- Top end of a drone's removable landing leg. A hand-turned union collar pulls it against a fixed upper half.
- Datum: the joint's flat face, distances down the leg.
- Upper half: flat face, 22 mm bore 9 mm deep, and two 3.1 mm holes 5 mm deep at radius 13.6 mm, at 45° and 200°. They must stop the leg turning and let it in one way only.
- Collar: slides up from below; lip bore 29.3 mm, lip 4.5 mm below the face; its thread leaves about 33.9 mm clear.
- Leg tube: 25 mm outside. An insert in its end stops 6 mm below the face and has M3 threads from the sides: two across at 17 mm, two fore and aft at 31 mm.
- An antenna clamp begins 54.2 mm down.
- Landing moment at the joint: 16 N m.
- Mud and rain. 200 a year.

Everything here but the screw and key holes is round about one axis, so the sleeve is turned from aluminium 6061-T6 and drilled in a jig.

A flange 33 mm across and 4.5 mm thick fits inside the collar's thread and rests on its lip. Below it the barrel is 29 mm, so the collar slides on from the leg's side. A spigot 21.92 mm across and 7 mm long centres the joint with 0.04 mm of clearance all round.

Two 3 mm dowels are pressed into holes 3.5 mm deep in the face. Their uneven angles allow one position only.

The tube seat is 25.1 mm across and 48 mm long, ending just short of the antenna clamp. Four 3.4 mm holes let screws reach the insert's threads. The barrel carries 16 N m with 16,000/1,051 = 15 MPa, before allowing for the holes.

The model, in CadQuery:

```python
"""Lower sleeve. z = 0 is the joint's face and z runs up the leg, so all that lies below the face is negative; x points outboard, and the keys' angles start from it.
LOWER_FROM, LOWER_SEAT and LEG_JOINT are measured up the leg from the axis of the skid at its foot."""

import cadquery as cq
from math import cos, radians, sin

TUBE_SEAT = 25.1
PRESS = 0.02  # the hole that grips a dowel is reamed this much under
BARREL = 29  # outside of every fitting that takes a tube
TUBE_SCREW_HOLE = 3.4
LOWER_FROM = 310
LOWER_SEAT = 358
LEG_JOINT = 364
LEG_SCREWS = (11, 25)  # from the outer face of the tube's insert: across the leg, then fore and aft
LOWER_SCREWS = [LOWER_SEAT - s for s in LEG_SCREWS]
SPIGOT_D, SPIGOT_L, SPIGOT_BORE = 22, 7, 18
UNION_FLANGE = 33
UNION_FLANGE_T = 4.5
KEY_R = 13.6
KEY_D = 3
KEY_IN = 3.5
KEY_ANGLES = (45, 200)


def polar(r, angle):
    return r * cos(radians(angle)), r * sin(radians(angle))


KEYS = [polar(KEY_R, a) for a in KEY_ANGLES]


def lower_sleeve_section():
    end, seat, r, spigot = LOWER_FROM - LEG_JOINT, LOWER_SEAT - LEG_JOINT, BARREL / 2, SPIGOT_D / 2 - 0.04
    return [(SPIGOT_BORE / 2, SPIGOT_L), (spigot - 0.6, SPIGOT_L), (spigot, SPIGOT_L - 0.6), (spigot, 0), (UNION_FLANGE / 2, 0), (UNION_FLANGE / 2, -UNION_FLANGE_T),
            (r, -UNION_FLANGE_T), (r, end + 0.3), (r - 0.3, end), (TUBE_SEAT / 2 + 0.4, end), (TUBE_SEAT / 2, end + 0.4), (TUBE_SEAT / 2, seat), (SPIGOT_BORE / 2, seat)]


def make_lower_sleeve():
    sleeve = cq.Workplane("XZ").polyline(lower_sleeve_section()).close().revolve(360, (0, 0), (0, 1))
    for plane, level in zip(("YZ", "XZ"), LOWER_SCREWS):
        screws = cq.Workplane(plane, origin=(0, 0, level - LEG_JOINT)).circle(TUBE_SCREW_HOLE / 2).extrude(BARREL / 2, both=True)
        sleeve = sleeve.cut(screws)
    keys = cq.Workplane("XY").pushPoints(KEYS).circle((KEY_D - PRESS) / 2).extrude(-KEY_IN)
    return sleeve.cut(keys)


result = make_lower_sleeve()
```
